A guided barbell parks on pegs when the lifter twists a 30 mm tube that turns round the bar. Two of these parts on the tube do the parking. Sizes are from the tube's axis, in the upright plane square to it.

- Peg: 16 mm round, 120.5 mm ahead and 122 mm above when parked, and 15 degrees off square to the plane.
- To release, the bar is lifted 35 mm and the tube twisted 25 degrees back. The twist must end there, against a slider tube whose surface is 36.9 mm behind the axis.
- A 19 mm pin, 82.6 mm ahead and 40 mm above, is carried on the part and bears on the cage's upright.
- Load: 667 N down at the tube, which puts 980 N on the pin. It must not open by itself.
- Home use; 6,000 a year.

Everything here lies in one plane, so the hook is a single laser-cut plate, 8 mm S355, welded to the tube and powder coated.

The throat opens downward, so the bar's weight holds it on the peg. It is 22 mm wide, because a 16 mm peg crossing 8 mm of plate at 15 degrees needs about 19 mm. The front nose reaches 20 mm below the throat's centre. After a 35 mm lift the peg is 4 mm below its tip. The nose flares 20 degrees to draw the peg in.

A 16 mm wide heel beside the tube hole reaches the slider tube at 25 degrees of twist and ends it. The tube hole is 30.25 mm, and a 14 mm hole lets the pin be plug welded.

The peg bends the plate most round the throat, where it is 21 mm wide. The peg pushes with 667 N up and 980 N forward, 1,185 N in all, on a 21.5 mm lever. A straight bar would see about 50 MPa; round so tight a curve the inner edge sees about 72 MPa, a fifth of S355's yield.

The part in CadQuery (millimetres):

```python
"""Bar hook. The bar is at the origin, x points forward; the throat opens downward, so the load keeps it shut, and the flared nose draws the peg in."""

from math import acos, cos, degrees, radians, sin, sqrt, tan
import cadquery as cq

THICK_PLATE = 8
UPRIGHT = (70, 50, 1.9)
RUNNER = (45, 2)
LIFTING = (30, 2)
STOP_PIN = 19
SLIP = 0.25
REAR_X = 375
REAR_Y = 9
SPLAY = 15
ROD_AT = 635
FRONT_AT = 800
REAR_FACE = UPRIGHT[1] / 2
PEG = 16
ROD_X, ROD_Y = REAR_X + ROD_AT * sin(radians(SPLAY)), REAR_Y - ROD_AT * cos(radians(SPLAY))
BAR_AHEAD = 55
HOOK_X = 522
HOOK_RISE = 122
PIN_RISE = 40
PIN_PLAY = 1
HOOK_THROAT, HOOK_BACK, HOOK_NOSE, HOOK_FLARE = 11, 32, 20, 20
BAR_Y = ROD_Y - BAR_AHEAD
HOOK_REACH = FRONT_AT / cos(radians(SPLAY)) - (HOOK_X - REAR_X) * tan(radians(SPLAY)) - REAR_Y + BAR_Y
PIN_REACH = HOOK_REACH - (REAR_FACE + PIN_PLAY + STOP_PIN / 2) / cos(radians(SPLAY)) - THICK_PLATE / 2 * tan(radians(SPLAY))
HOOK_TURN = 25
HEEL, HEEL_WIDTH = 42, 16  # the heel ends that turn on the slider tube


def polar(radius, angle):
    return cq.Vector(radius * cos(radians(angle)), radius * sin(radians(angle)))


x, y, r, back = HOOK_REACH, HOOK_RISE + PEG / 2 + 0.13 - HOOK_THROAT, HOOK_THROAT, HOOK_BACK
root = cq.Vector(x, y) + polar(r, HOOK_FLARE)
tip = cq.Vector(root.x + (root.y - y + HOOK_NOSE) * tan(radians(HOOK_FLARE)), y - HOOK_NOSE)
behind = BAR_AHEAD - sqrt((RUNNER[0] / 2) ** 2 - (ROD_X - HOOK_X - THICK_PLATE / 2) ** 2)
heel = degrees(acos((HEEL_WIDTH / 2 - behind) / HEEL)) - HOOK_TURN

arm = (
    cq.Workplane("XY")
    .polyline([(0, -28), (x - r, 18), (x - r, y), (x - back, y), (x - 46, 68), (0, 28)])
    .close()
    .extrude(THICK_PLATE / 2, both=True)
    .edges("|Z")
    .filter(lambda e: 0 < e.Center().y < y - 1 and e.Center().x > 1)
    .fillet(25)
)
boss = cq.Workplane("XY").circle(28).extrude(THICK_PLATE / 2, both=True)
heel_lug = (
    cq.Workplane("XY")
    .transformed(rotate=(0, 0, heel))
    .center(HEEL / 2, 0)
    .slot2D(HEEL + HEEL_WIDTH, HEEL_WIDTH)
    .extrude(THICK_PLATE / 2, both=True)
)
hook = (
    cq.Workplane("XY")
    .moveTo(x - back, y)
    .lineTo(x, y)
    .lineTo(root.x, root.y)
    .lineTo(tip.x, tip.y)
    .lineTo(tip.x + 6, tip.y)
    .lineTo(x + back, y)
    .threePointArc((x, y + back), (x - back, y))
    .close()
    .extrude(THICK_PLATE / 2, both=True)
)

result = (
    arm.union(boss)
    .union(heel_lug)
    .union(hook)
    .faces(">Z")
    .workplane(origin=(0, 0, 0))
    .hole(LIFTING[0] + SLIP)
    .pushPoints([(x, y)])
    .hole(2 * r)
    .pushPoints([(PIN_REACH, PIN_RISE)])
    .hole(14)  # the pin is plug welded through it
)
```
